Each wall of a vibrating screen holds a short exciter shaft in two roller bearings. We need their housing, 80 a year.

Distances in mm from midway between the bearings, positive outward. The bearings are 310 x 72, with outer rings 17 apart. Wall and doubler together fill -19.9 to 15. They are bored 420, with twelve M20 bolts of class 10.9 on a 485 circle, threaded into the doubler from outside and tightened to 540 N m. The assembled unit must withdraw outward through that bore. A 400 mm cover closes each end, enters 7.2 mm and has eight M12 screws on 355. Outside the wall a guard of 561 bore slips over the housing, with six radial M10 screws at 33. Two 30 mm holes in the guard, 60 degrees apart, centred at 51 and each midway between two neighbouring screws, give access to the grease fittings. Grease must reach the gap between the bearings, and drain from it, through M10 x 1 fittings outside the wall.

The load is 106 kN, turning with the shaft at 985 rpm, for 20,000 h in rain and abrasive dust.

The load sweeps round the housing 16 times a second, so I put the bearings' mid-plane inside the wall's thickness. The load then enters the wall almost centrally, with little tilting. The 419.9 mm spigot only centres the unit: it has 0.1 mm of play, and would hammer in its bore if it had to carry a turning load. The bolts' grip carries it. At 540 N m each bolt pulls about 540 / (0.2 x 0.020) = 135,000 N, so even at a friction of 0.1 the twelve hold 12 x 135 x 0.1 = 162 kN against 106 kN. If they slacken, the spigot meets 34.9 mm of steel at 106,000 / (420 x 34.9) = 7 MPa.

A thick ring with a flange suits a sand casting. Ductile iron stands the cycling, and the casting is turned all over. Behind the flange nothing exceeds the spigot, and the body tapers to 400 mm, so the unit pulls out. Two M16 threads in the flange take jacking screws.

Because the load turns, a loose outer ring would creep. Both seats are ground to 309.94 mm for a tight fit, on either side of a 17 mm shoulder.

The flange is 560 mm across, to fit the guard, and 45 mm thick. A straight radial grease hole would run into the wall. The two bores lean 21 degrees instead, from the shoulder to the flange's rim, and come out with their centres about 36 mm outside the wall.

The part in build123d (millimetres):

```python
"""Bearing housing. Cast and turned all over; its two bearing seats are ground."""

from build123d import *

SIDE_T = 9.53
WALL_AT = 15  # the side plate's outer face
BEARING_OD = 310
HOUSING_FIT = -0.065
COLLAR = 8
SHOULDER_D = 284
END_FLOAT = 1  # the housing's shoulder is so much wider than the shaft's collar, and the rollers stand off the inner ribs
SHOULDER = COLLAR + END_FLOAT / 2
HOUSING_END, HOUSING_D, SPIGOT_D, SPIGOT_PLAY = 88, 400, 420, 0.1
FLANGE_D, FLANGE_T, FLANGE_PCD, FLANGE_BOLTS = 560, 45, 485, 12
FLANGE_FACE = WALL_AT + FLANGE_T
FLANGE_ROOT_R, SEAT_ROOT_R, SPIGOT_PAST, JACK_AT = 10, 3, 5, 120  # two M16 jacking screws press the unit out of the wall
DOUBLER_T = 25.4
DOUBLER_AT = WALL_AT - SIDE_T - DOUBLER_T
GREASE_AT, DRAIN_AT, GREASE_LEAN, GREASE_D, GREASE_SEAT = 180, 240, 21, 8, 144  # stepped bores into the gap between the bearings
GREASE_MOUTH = -2  # off the gap's middle, so that the bores clear both the bearing's seat and the spigot's root
PORT_SPOT, PORT_THREAD, PORT_STEP = (16, 10), (10, 10), (9, 80)  # diameter and depth; M10 x 1 for DIN 71412 and DIN 908
COVER_PCD = 355
COVER_SCREWS = 8
GUARD_SCREWS = 6
GUARD_SCREW_AT = 18
LEAD = 2
PITCH = {6: 1, 8: 1.25, 10: 1.5, 12: 1.75, 16: 2, 20: 2.5, 24: 3}
CLEAR = {6: 6.6, 8: 9, 10: 11, 12: 13.5, 16: 17.5, 20: 22}
TAP_DEPTH = {8: 16, 10: 24, 12: 26, 16: 40}  # of blind threads
DOWN = (Align.CENTER, Align.CENTER, Align.MAX)


def circle_of(pcd, count, z=0, start=0, pitch=None):
    return [Rot(0, 0, start + n * (pitch or 360 / count)) * Pos(pcd / 2, 0, z) for n in range(count)]


def rim_of(d, count, z, start=0):
    """Places round a rim, each with its z pointing outward."""
    return [place * Rot(0, 90, 0) for place in circle_of(d, count, z, start)]


def flange_bolts(z=0):
    return circle_of(FLANGE_PCD, FLANGE_BOLTS, z, 180 / FLANGE_BOLTS)


def jacking_holes():
    return circle_of(FLANGE_PCD, 2, FLANGE_FACE, JACK_AT)


def guard_screws(d, wall=0):
    return rim_of(d, GUARD_SCREWS, wall + GUARD_SCREW_AT, 180 / GUARD_SCREWS)


def cover_screws(z):
    return circle_of(COVER_PCD, COVER_SCREWS, z, 180 / COVER_SCREWS)


def grease_port(angle):
    """The seat of a nipple or plug on the housing's rim, z pointing out of its bore."""
    return Rot(0, 0, angle) * Pos(SHOULDER_D / 2, 0, GREASE_MOUTH) * Rot(0, 90 - GREASE_LEAN, 0) * Pos(0, 0, GREASE_SEAT)


def drill(places, d, depth):
    with Locations(*places):
        Cylinder(d / 2, depth, align=DOWN, mode=Mode.SUBTRACT)


def tap_drill(d):
    """Diameter and depth of the hole for a blind thread."""
    return round(d - PITCH[d], 1), TAP_DEPTH[d] + 3 * PITCH[d]


def tap_blind(places, d):
    drill(places, d, TAP_DEPTH[d])
    drill(places, *tap_drill(d))


def corners_at(section, *points):
    return [section.vertices().sort_by_distance(Vector(point))[0] for point in points]


bore, spigot, rim = (BEARING_OD + HOUSING_FIT) / 2, (SPIGOT_D - SPIGOT_PLAY) / 2, (FLANGE_D / 2, FLANGE_FACE)
inside = [(bore, HOUSING_END), (bore, SHOULDER), (SHOULDER_D / 2, SHOULDER)]
with BuildPart() as part:
    with BuildSketch(Plane.XZ) as section:
        Polygon((HOUSING_D / 2, -HOUSING_END), (spigot, DOUBLER_AT - SPIGOT_PAST), (spigot, WALL_AT), (FLANGE_D / 2, WALL_AT), rim,
                (SPIGOT_D / 2, FLANGE_FACE), (HOUSING_D / 2, HOUSING_END), *inside, *[(r, -z) for r, z in inside[::-1]], align=None)
        fillet(corners_at(section, (SPIGOT_D / 2, FLANGE_FACE)), FLANGE_ROOT_R)
        fillet(corners_at(section, (bore, SHOULDER), (bore, -SHOULDER)), SEAT_ROOT_R)
        chamfer(corners_at(section, rim, (bore, HOUSING_END), (bore, -HOUSING_END)), LEAD)
    revolve(axis=Axis.Z)
    drill(flange_bolts(FLANGE_FACE), CLEAR[20], FLANGE_T)
    drill(jacking_holes(), 16, FLANGE_T)  # tapped M16
    tap_blind([end * place for end in (Rot(), Rot(0, 180, 0)) for place in cover_screws(HOUSING_END)], 12)
    tap_blind(guard_screws(FLANGE_D, WALL_AT), 10)  # an eye bolt in the top one lifts the bare housing
    ports = [grease_port(GREASE_AT), grease_port(DRAIN_AT)]
    drill([port * Pos(0, 0, PORT_SPOT[1]) for port in ports], *PORT_SPOT)
    drill(ports, *PORT_THREAD)
    drill(ports, *PORT_STEP)
    drill(ports, GREASE_D, GREASE_SEAT + GREASE_D)

result = part.part
```
